- Holds 10 litres of spray and carries the battery on top.
- Datum: the frame's centre at ground level; x across, y to the rear.
- Hung by M4 screws at (±144, ±60), z = 226, 72.5 N each. The 20 mm legs' axes pass there at x = ±174 in 25 mm collars.
- Battery: 224 × 163 × 90 mm, lengthwise, loaded from behind. The canopy above is at z = 405, and at 388 ahead of y = -56.
- Strap bars: M4 at (±115, ±24), z = 313.
- Filler cap: 89 mm neck, 6 mm pitch square thread, at y = -231, top at z = 340; 70 mm clear or more.
- Outlet cover: 48 mm neck, same pitch, at the centre, end at z = 121.
- Pump: M4 at (±40, ±44), z = 141.
- It must drain down to a film that a rinse clears. Pesticide, sun.
- 2,000 a year.

HDPE stands up to farm chemicals. It must be a UV-stabilised grade, because plain HDPE turns brittle in the sun. I rotomould it, because the hollow shape has deep recesses and twelve threaded inserts, and the tools stay affordable at 2,000 a year. The wall is 3.3 mm.

The battery sits in a recess with its floor at z = 281. The end walls are 227 mm apart at the floor, so they hold the 224 mm pack fore and aft. Sideways it has 19 mm to either wall, so the strap must hold it. The rear rim at z = 313 leaves 92 mm under the canopy for loading. A dip in it lets the battery's lead out. The dip's floor is at z = 298, so with the dip alone rain and washing water would stand 17 mm deep round the battery. A channel 24 mm wide with its floor at z = 275 therefore runs from the recess out through the rear rim, and a cross groove leads the four grooves in the recess's floor, at z = 276, into it.

The body is 316 mm wide. Pockets in its flanks form the four ledges, and the legs' collars pass outside. Below z = 194 the walls slope inward to a small floor round the outlet, so the liquid runs there. The floor is flat and keeps a film for the rinse.

A nose carries the filler forward, with 80 mm clear. Both necks are moulded closed, then opened, faced and given two turns of thread by milling. The M4 inserts are blind hexagons, which can't turn or leak.

CAD program (build123d, mm):

```python
"""Tank."""

import functools
import math
from build123d import *

MACHINING = 0.4
LEG_Y = 60
TANK_WALL, TANK_EDGE = 3.3, 7  # it holds 11 litres
TANK_TOP, TANK_KNEE, TANK_RIM = 313, 226, 194
TANK_TOP_HALF, TANK_HALF = (125, 135), (158, 163)
TANK_FLOOR, TANK_FLOOR_HALF = 141, (58, 62)
TANK_BEVEL = ((137, 143, 280), (123, 163, 194), (158, 122, 220))
NOSE_R, NOSE_TOP, NOSE_RISE, NOSE_SLOPE, NOSE_EDGE, NOSE_FLARE = 50, 306, 6, 37, 6, ((50, 200), (98, 130))
NOSE_BLEND = 8
BROW_HALF, BROW_TOP, BROW_Y, BROW_EDGE = (96, 68), 319, (-143, -131, -108), 5
FILLER_Y, NECK_TOP = -231, 340
NECK_D, NECK_BORE = 89, 80
THREAD_PITCH, THREAD_DEPTH, THREAD_GROOVE, THREAD_CUTTER_D, THREAD_PASSES = 6, 1.6, 3.2, 16, 3
THREAD_PLAY, THREAD_MOUTH, THREAD_END_ANGLE, THREAD_RUN_OUT = 0.3, 1.5, 90, 0.3
RECESS_HALF, RECESS_FLOOR, RECESS_R, RECESS_EDGE, RECESS_LIP, TANK_DRAFT = (104, 117), 281, 22, 6, 3, 6
GROOVES, GROOVE_W, GROOVE_DEPTH, GROOVE_L = (-72, -18, 18, 72), 24, 5, 190
GATE_HALF, GATE_FLOOR = 48, 298  # dip in the rear rim for the battery's lead
DRAIN_HALF, DRAIN_FLOOR, DRAIN_AT = 12, 275, 80  # channel out through the rear rim, and where it leaves the cross groove: no water stands round the battery
POCKET_BACK, POCKET_FLOOR, POCKET_W, POCKET_R, POCKET_DRAFT = 130, 226, 40, 10, 7
POCKET_ROOF = 204  # a shallower pocket lies under each hanger's ledge
TANK_SCREW_X = 144
OUTLET_D, OUTLET_L, OUTLET_BORE = 48, 20, 34
PUMP_INSERTS = ((40, 44), (-40, 44), (40, -44), (-40, -44))
INSERT_FLATS = 8
INSERT_L = 10
CAP_H = 21
CAP_WALL = 2.6
GASKET_T = 2
GASKET_SQUEEZE = 0.3
COVER_H = 19
COVER_WALL = 2.5
ANCHOR_X = 115
ANCHOR_SPAN = 48
DOWN = (Align.CENTER, Align.CENTER, Align.MAX)
FAR = 500


def sin(angle):
    return math.sin(math.radians(angle))


def cos(angle):
    return math.cos(math.radians(angle))


def tan(angle):
    return math.tan(math.radians(angle))


TANK_SCREWS = [(sx * TANK_SCREW_X, sy * LEG_Y) for sx in (1, -1) for sy in (1, -1)]
ANCHOR_SCREWS = [(sx * ANCHOR_X, sy * ANCHOR_SPAN / 2) for sx in (1, -1) for sy in (1, -1)]
CAP_Z = NECK_TOP + GASKET_T - GASKET_SQUEEZE + CAP_WALL - CAP_H
OUTLET_Z = TANK_FLOOR - OUTLET_L
FILLER = (NECK_D, NECK_TOP - CAP_Z)
OUTLET = (OUTLET_D, COVER_H - COVER_WALL - GASKET_T + GASKET_SQUEEZE)
FLIP = Rot(180, 0, 0)
FILLER_SEAL, OUTLET_SEAL = Pos(0, FILLER_Y, NECK_TOP), Pos(0, 0, OUTLET_Z) * FLIP  # the necks' end faces, with z out of the tank


def outline(points, plane=Plane.XY, inset=0):
    """A closed polygon on a plane, drawn in by inset."""
    anticlockwise = sum(a[0] * b[1] - a[1] * b[0] for a, b in zip(points, [*points[1:], points[0]])) > 0
    with BuildSketch(plane) as sketch:
        Polygon(*(points if anticlockwise else points[::-1]), align=None)
        if inset:
            offset(amount=-inset, kind=Kind.INTERSECTION, mode=Mode.REPLACE)
    return sketch.sketch


def mirrored(half):
    return [*half, *[(-a, b) for a, b in half[::-1]]]


def tank_hull(inset):
    across = [(TANK_FLOOR_HALF[0], TANK_FLOOR), (TANK_HALF[0], TANK_RIM), (TANK_HALF[0] - 1, TANK_KNEE), (TANK_TOP_HALF[0], TANK_TOP)]
    along = [(TANK_FLOOR_HALF[1], TANK_FLOOR), (TANK_HALF[1], TANK_RIM), (TANK_TOP_HALF[1], TANK_TOP)]
    with BuildPart() as hull:
        extrude(outline(mirrored(across), Plane.XZ, TANK_EDGE), FAR, both=True)
        extrude(outline(mirrored(along), Plane.YZ, TANK_EDGE), FAR, both=True, mode=Mode.INTERSECT)
        for sx in (1, -1):
            for sy in (1, -1):
                a, b, c = [Vector(sx * x, sy * y, z) for x, y, z in TANK_BEVEL]
                split(bisect_by=Plane(a, z_dir=(c - a).cross(b - a) * sx * sy).offset(-TANK_EDGE), keep=Keep.BOTTOM)
        offset(amount=TANK_EDGE - inset, kind=Kind.ARC)
    return hull.part


def nose_underside():
    return Plane((0, -TANK_HALF[1], TANK_RIM + 3), z_dir=(0, sin(NOSE_SLOPE), cos(NOSE_SLOPE)))


def tank_nose(inset):
    flare = [(x, -y) for x, y in NOSE_FLARE]
    back = -RECESS_HALF[1] + 10
    with BuildPart() as nose:
        with BuildSketch(Plane.XY.offset(NECK_TOP)):
            with BuildLine():
                front = CenterArc((0, FILLER_Y), NOSE_R, -90, 90)
                side = Line(front @ 1, flare[0])
                blend = TangentArc(flare[0], flare[1], tangent=side % 1)
                Polyline(blend @ 1, (flare[1][0], back), (0, back))
                mirror(about=Plane.YZ)
            make_face()
            if inset:
                offset(amount=-inset, kind=Kind.INTERSECTION, mode=Mode.REPLACE)
        extrude(amount=TANK_RIM - 3 + inset - NECK_TOP, dir=(0, 0, 1))
        split(bisect_by=Plane((0, -TANK_TOP_HALF[1], NOSE_TOP), z_dir=(0, sin(NOSE_RISE), cos(NOSE_RISE))).offset(-inset), keep=Keep.BOTTOM)
        split(bisect_by=nose_underside().offset(inset), keep=Keep.TOP)
        top, under = nose.faces().sort_by(Axis.Z)[-1], nose.faces().filter_by(nose_underside())[0]
        fillet([e for e in top.edges() + under.edges() if e.center().Y < flare[1][1] - 2 and e.center().Z > TANK_RIM + 9 + inset], NOSE_EDGE - inset)
    return nose.part


def drafted_pocket(at, size, radius, edge, draft, grow):
    """A pocket that opens upward from its floor at the point given, with rounded corners and floor edges."""
    with BuildPart() as pocket:
        with BuildSketch(Plane.XY.offset(at[2] - grow)):
            with Locations(at[:2]):
                RectangleRounded(size[0] + 2 * grow, size[1] + 2 * grow, radius + grow)
        extrude(amount=TANK_TOP + 15 - at[2] + grow, taper=-draft)
        fillet(pocket.faces().sort_by(Axis.Z)[0].edges(), edge + grow)
    return pocket.part


def under_pockets(grow):
    pocket = drafted_pocket((POCKET_BACK + POCKET_W, 0, POCKET_FLOOR), (2 * POCKET_W, POCKET_W), POCKET_R, 4, POCKET_DRAFT, grow)
    return [Pos(0, y, POCKET_ROOF + POCKET_FLOOR) * Rot(0, 0, 0 if x > 0 else 180) * FLIP * pocket for x, y in TANK_SCREWS]


def insert_seats():
    """Where the brass inserts lie, each with z out of the tank."""
    return [*[Pos(*at, POCKET_FLOOR) for at in TANK_SCREWS], *[Pos(*at, TANK_TOP) for at in ANCHOR_SCREWS], *[Pos(*at, TANK_FLOOR) * Rot(180, 0, 0) for at in PUMP_INSERTS]]


@functools.cache
def tank_body(inset):
    """The tank as a solid; an inset gives the room inside."""
    flare = (TANK_TOP - RECESS_FLOOR) * tan(TANK_DRAFT)
    (wide, narrow), (toe, crest, back), foot = BROW_HALF, BROW_Y, NOSE_TOP - 4 * BROW_EDGE
    with BuildPart() as brow:  # low ridge across the front of the battery recess
        extrude(outline([(crest - 3, foot), (toe, NOSE_TOP - 2), (crest, BROW_TOP), (back, BROW_TOP), (back, foot)], Plane.YZ, BROW_EDGE), FAR, both=True)
        extrude(outline(mirrored([(wide, foot - 1), (wide, NOSE_TOP - 2), (narrow, BROW_TOP + 1)]), Plane.XZ, BROW_EDGE), FAR, both=True, mode=Mode.INTERSECT)
        extrude(outline(mirrored([(narrow - 4, toe - 1), (wide + 1, crest), (wide + 1, back + 1)]), Plane.XY, BROW_EDGE), FAR, mode=Mode.INTERSECT)
        offset(amount=BROW_EDGE - inset, kind=Kind.ARC)
    with BuildPart() as insert_boss:
        with BuildSketch(Plane.XY.offset(1)):
            RegularPolygon(INSERT_FLATS / 2 + inset, 6, major_radius=False, rotation=30)
        extrude(amount=-INSERT_L - inset - 1)
        if inset:
            chamfer(insert_boss.faces().sort_by(Axis.Z)[0].edges(), 0.7 * inset)
    with BuildPart() as body:
        add(tank_hull(inset))
        add(tank_nose(inset))
        fillet(body.edges(Select.NEW), NOSE_BLEND)
        add(brow.part)
        for seal, d, length in ((FILLER_SEAL, NECK_D, NECK_TOP - NOSE_TOP + 10), (OUTLET_SEAL, OUTLET_D, OUTLET_L + 10)):  # the necks, closed and with stock for facing
            with Locations(seal * Pos(0, 0, MACHINING - inset)):
                Cylinder(d / 2 - inset, length, align=DOWN)
            if inset:
                fillet(body.edges(Select.NEW), inset)
        add(drafted_pocket((0, 0, RECESS_FLOOR), [2 * (half - flare) for half in RECESS_HALF], RECESS_R, RECESS_EDGE, TANK_DRAFT, inset), mode=Mode.SUBTRACT)
        if not inset:
            fillet([e for e in body.edges(Select.NEW) if e.center().Z > TANK_TOP - 1], RECESS_LIP)
        with Locations(*[(x, 0, RECESS_FLOOR - GROOVE_DEPTH - inset) for x in GROOVES]):
            w, l, h = GROOVE_W - 2 * GROOVE_DEPTH + 0.83 * inset, GROOVE_L + 0.83 * inset, GROOVE_DEPTH + 1
            Wedge(w, h, l, -h, -h, w + h, l + h, rotation=(90, 0, 0), align=(Align.CENTER, Align.MIN, Align.CENTER), mode=Mode.SUBTRACT)
        with Locations((0, DRAIN_AT, RECESS_FLOOR - GROOVE_DEPTH - inset)):  # cross groove, which ends in the outer grooves
            Wedge(2 * GROOVES[-1], h, w, 0, -h, 2 * GROOVES[-1], w + h, rotation=(90, 0, 0), align=(Align.CENTER, Align.MIN, Align.CENTER), mode=Mode.SUBTRACT)
        extrude(outline(mirrored([(GATE_HALF - 12, GATE_FLOOR), (GATE_HALF + 8, TANK_TOP + 10)]), Plane.XZ.offset(-RECESS_HALF[1] + 15), -inset), 60, dir=(0, 1, 0), mode=Mode.SUBTRACT)
        extrude(outline(mirrored([(DRAIN_HALF, DRAIN_FLOOR), (DRAIN_HALF + 5, TANK_TOP + 10)]), Plane.XZ.offset(inset - DRAIN_AT), -inset), FAR, dir=(0, 1, 0), mode=Mode.SUBTRACT)
        for x, y in TANK_SCREWS:
            add(drafted_pocket((math.copysign(POCKET_BACK + POCKET_W, x), y, POCKET_FLOOR), (2 * POCKET_W, POCKET_W), POCKET_R, 4, POCKET_DRAFT, inset), mode=Mode.SUBTRACT)
            if not inset:
                fillet(body.edges(Select.NEW), RECESS_LIP)
        add(under_pockets(inset), mode=Mode.SUBTRACT)
        if not inset:
            fillet(body.edges(Select.NEW), RECESS_LIP)
        with Locations(*insert_seats()):
            add(insert_boss.part, mode=Mode.SUBTRACT)
        if inset:  # the melt bridges from the anchors' bosses to both walls of the rim
            bridge = [(RECESS_HALF[0], TANK_TOP), (TANK_TOP_HALF[0], TANK_TOP), (TANK_TOP_HALF[0], TANK_TOP - 2 * inset), (RECESS_HALF[0], TANK_TOP - INSERT_L)]
            for x, y in ANCHOR_SCREWS:
                extrude(outline([(math.copysign(a, x), z) for a, z in bridge], Plane.XZ.offset(-y)), INSERT_FLATS / 2, both=True, mode=Mode.SUBTRACT)
    return body.part


def thread_flare(root, way):
    """How far the cutter, on its helix, widens each flank at the crest. way is 1 on a neck and -1 in a cap."""
    centre, crest = root + way * THREAD_CUTTER_D / 2, root + way * THREAD_DEPTH
    return THREAD_PITCH / math.tau * math.acos((centre ** 2 + crest ** 2 - THREAD_CUTTER_D ** 2 / 4) / (2 * centre * crest))


def thread_end(closure, way):
    """The blind end of a neck's or a cap's groove, from the neck's end face: the radius of its floor, its angle and its height. The cap is drawn tight, flank on flank."""
    d, reach = closure
    root, low = d / 2 - THREAD_DEPTH, THREAD_MOUTH - reach - THREAD_GROOVE / 2
    if way > 0:
        return root, THREAD_END_ANGLE, low
    high, backlash = -THREAD_GROOVE / 2, THREAD_GROOVE - THREAD_PITCH / 2 + 1.3 * thread_flare(root, 1)
    return d / 2 + THREAD_PLAY, THREAD_END_ANGLE + 360 * (high - low - THREAD_PITCH / 2 - backlash) / THREAD_PITCH, high


def thread_groove(closure, way):
    """A right-hand groove, turn by turn from its blind end outward."""
    root, angle, z = thread_end(closure, way)
    flare, half, beyond = thread_flare(root, way), THREAD_GROOVE / 2, root + way * (THREAD_DEPTH + 0.4)
    with BuildPart() as turn:
        with BuildLine():
            Helix(THREAD_PITCH, THREAD_PITCH, root)
        with BuildSketch(Plane.XZ):
            Polygon(*[(root, -half - 0.35 * flare), (beyond, -half - 1.2 * flare), (beyond, half + 1.2 * flare), (root, half + 0.35 * flare)][::way], align=None)
        sweep(is_frenet=True)
    with BuildPart() as run_out:
        with Locations((root + way * (THREAD_CUTTER_D / 2 + 0.02), 0)):
            Cylinder(THREAD_CUTTER_D / 2, THREAD_GROOVE + 2 * THREAD_RUN_OUT)
    end = Pos(0, 0, z) * Rot(0, 0, angle)
    return [*[end * Pos(0, 0, k * THREAD_PITCH) * turn.part for k in (range(THREAD_PASSES) if way > 0 else range(-THREAD_PASSES, 0))], end * run_out.part]


with BuildPart() as tank:
    add(tank_body(0))
    add(tank_body(TANK_WALL), mode=Mode.SUBTRACT)
    for seal, closure, bore in ((FILLER_SEAL, FILLER, NECK_BORE), (OUTLET_SEAL, OUTLET, OUTLET_BORE)):
        root, rim = closure[0] / 2 - THREAD_DEPTH + 0.02, closure[0] / 2 + 1
        with BuildPart(mode=Mode.PRIVATE) as mouth:  # the opening, the sealing face, and a plain lead before the thread
            revolve(outline([(0, -2 * TANK_WALL), (bore / 2, -2 * TANK_WALL), (bore / 2, 0), (root, 0), (root, -THREAD_GROOVE), (rim, -THREAD_GROOVE), (rim, 1), (0, 1)], Plane.XZ), Axis.Z)
        for cut in (*thread_groove(closure, 1), mouth.part):
            add(seal * cut, mode=Mode.SUBTRACT)

result = tank.part
```
